- Lid of the gear case on a robot's wrist. It keeps grease in and grit out, and comes off for work on the gears.
- The case's flat face is a teardrop: a 132 mm radius about the bend axis and a 64 mm radius about a point 252 mm away, joined by tangents. Its rim is 15 mm wide, but narrows to 12.8 mm for a short way on both sides of the middle gear.
- Inside, screw heads on the gears stand up to 3 mm proud of this face, and some of them turn.
- A sheet of 1.5 mm NBR rubber seals the joint. It should be squeezed by about a fifth, however hard the screws are pulled.
- The wrist swings close to people and workpieces, so no screw heads or sharp edges may stand out.
- Weight here counts against the payload.
- 100 needed each year.

Flat sheet would touch the screw heads, and a casting would need a pattern and milling as well. I mill the lid from 13 mm aluminium 6061-T6, a third of steel's weight.

A pocket 7 mm deep inside the rim leaves a 6 mm skin and clears the highest screw head by 4 mm.

The rim controls the gasket. It is cut back by 1.2 mm except for a lip 2 mm wide round the outside. The lip lands on the case, metal to metal, when the 1.5 mm rubber has been squeezed by 0.3 mm, which is a fifth. Tightening further changes nothing.

Twelve M5 screws follow the middle of the rim, about 91 mm apart. Their heads sit in counterbores 5.5 mm deep, below the surface, with 6.3 mm of metal under them. A 2 mm chamfer runs round the outer edge. Pocket, step, counterbores and chamfers are all milled, with no forming tool to pay back.

The part in CadQuery (millimetres):

```python
"""Teardrop cover."""

import math
import cadquery as cq

EDGE_BREAK = 0.5  # on cut edges that a hand meets
CLEARANCE = {3: 3.4, 4: 4.5, 5: 5.5, 6: 6.6, 8: 9, 10: 11, 12: 13.5, 16: 17.5, 20: 22}  # ISO 273

# module and teeth
PINION = (2.5, 24)
IDLER, INPUT_GEAR = (2.5, 56), (2.5, 72)


def centres(a, b):
    return a[0] * (a[1] + b[1]) / 2


DROP_R = 132
DROP_TIP_R = 64
DROP_RIM = 15
J5_IDLER_Y = centres(IDLER, INPUT_GEAR)
J5_MOTOR_Y = J5_IDLER_Y + centres(PINION, IDLER)
DROP_COVER_THICK, DROP_COVER_SKIN = 13, 6
GASKET_ROOM = 1.2
GASKET_LIP = 2


def drop_sizes(inset=0):
    """The two radii, the slope of the flanks and the place of the tip's centre."""
    big, small, slope = DROP_R - inset, max(DROP_TIP_R - inset, 2), math.asin((DROP_R - DROP_TIP_R) / (J5_MOTOR_Y - 8))
    return big, small, slope, (big - small) / math.sin(slope)


def teardrop(inset=0):
    """The outline of the gear case, in (x, y), about the bend axis."""
    big, small, slope, tip = drop_sizes(inset)
    touch = lambda x, r, s: (x + r * math.sin(slope), s * r * math.cos(slope))
    return (
        cq.Workplane("XY")
        .moveTo(*touch(0, big, 1))
        .threePointArc((-big, 0), touch(0, big, -1))
        .lineTo(*touch(tip, small, -1))
        .threePointArc((tip + small, 0), touch(tip, small, 1))
        .close()
    )


def cover_spots(count=12):
    """Evenly spaced points along the middle of the rim, in pairs either side of the x axis."""
    big, small, slope, tip = drop_sizes(DROP_RIM / 2)
    big_arc = big * (math.pi / 2 + slope)
    flank = tip * math.cos(slope)
    half = big_arc + flank + small * (math.pi / 2 - slope)
    spots = []
    for k in range(count // 2):
        s = 2 * half * (k + 0.5) / count
        if s < big_arc:
            angle = math.pi - s / big
            x, y = big * math.cos(angle), big * math.sin(angle)
        elif s < big_arc + flank:
            along = s - big_arc
            x = big * math.sin(slope) + along * math.cos(slope)
            y = big * math.cos(slope) - along * math.sin(slope)
        else:
            angle = (half - s) / small
            x, y = tip + small * math.cos(angle), small * math.sin(angle)
        x, y = round(x, 1), round(y, 1)
        spots += [(x, y), (x, -y)]
    return spots


DROP_SPOTS = cover_spots()
DROP_COVER_EDGE, DROP_COVER_SINK = 2, 5.5

cover = (
    teardrop()
    .extrude(DROP_COVER_THICK)
    .faces(">Z").edges().chamfer(DROP_COVER_EDGE)
    .faces("<Z").edges().chamfer(EDGE_BREAK)
    .cut(teardrop(DROP_RIM).extrude(DROP_COVER_THICK - DROP_COVER_SKIN))  # room for the gears' screws
    .cut(teardrop(GASKET_LIP).extrude(GASKET_ROOM))
)

# counterbores, with their mouths broken
cover = (
    cover.faces(">Z").workplane(origin=(0, 0, DROP_COVER_THICK))
    .pushPoints(DROP_SPOTS)
    .cboreHole(CLEARANCE[5], 9.5, DROP_COVER_SINK)
    .faces(">Z").edges("%CIRCLE").edges(cq.selectors.RadiusNthSelector(0))
    .chamfer(EDGE_BREAK)
)

result = cover
```
